- Holds a small gear motor in line with a ball screw inside a round housing.
- Datum: motor axis, 62 mm below the housing's axis.
- Motor: 28 mm across, 88 mm long, 0.19 kg, with a 16 mm pilot 2.5 mm long and four M3 threads on a 22 mm circle, at 0, 90, 180 and 270 degrees.
- Four M4 standoffs, at 17 mm to each side and 15 mm above and below the axis, end at this part.
- The shaft coupling, 19 mm across, ends 5 mm from the standoffs' end plane.
- Torque up to 0.1 N m; the screw's thrust goes elsewhere.
- The housing's inside radius is 87.5 mm. Dry. 12 a year.

With no thrust to carry, a flat plate is enough: 4 mm of 6061, laser-cut. It takes the motor's 2.5 mm pilot within its thickness, in a bore of 16.3 mm.

The outline is 44 x 40 mm, which puts 5 mm of metal from each standoff's centre to the edges. The 5 mm corners matter at the bottom: they reach 84 mm from the housing's axis, 3.5 mm short of its wall.

The M3 holes leave only 1.15 mm of metal to the bore. I have them drilled after cutting, because the laser's heat would spoil so thin a bridge. Their cap heads stand 3 mm high on the coupling's side and keep 2 mm from it. The M4 holes have 0.5 mm of clearance, so the motor can be lined up with the screw before they are tightened.

The model, in CadQuery:

```python
"""Motor plate."""

from math import cos, radians, sin
import cadquery as cq


def polar(radius, angle):
    return (radius * cos(radians(angle)), radius * sin(radians(angle)))


def circle_of(radius, count, start=0):
    return [polar(radius, start + 360 * k / count) for k in range(count)]


def four(x, y):
    return [(x, y), (-x, y), (-x, -y), (x, -y)]


STANDOFFS = four(17, 15)
MOTOR_PLATE_T = 4
FEED_MOTOR_SCREWS = circle_of(11, 4)
FEED_MOTOR_PILOT = 16
CLEAR = {2: 2.4, 2.5: 2.9, 3: 3.4, 4: 4.5, 5: 5.5, 6: 6.6, 8: 9}


def standoff_plate(thickness, bore):
    return (
        cq.Workplane("XY")
        .rect(44, 40)
        .extrude(-thickness)
        .edges("|Z")
        .fillet(5)
        .cut(cq.Workplane("XY").circle(bore / 2).extrude(-thickness))
        .cut(
            cq.Workplane("XY")
            .pushPoints(STANDOFFS)
            .circle(CLEAR[4] / 2)
            .extrude(-thickness)
        )
    )


plate = standoff_plate(MOTOR_PLATE_T, FEED_MOTOR_PILOT + 0.3).cut(
    cq.Workplane("XY")
    .pushPoints(FEED_MOTOR_SCREWS)
    .circle(CLEAR[3] / 2)
    .extrude(-MOTOR_PLATE_T)
)

result = plate
```
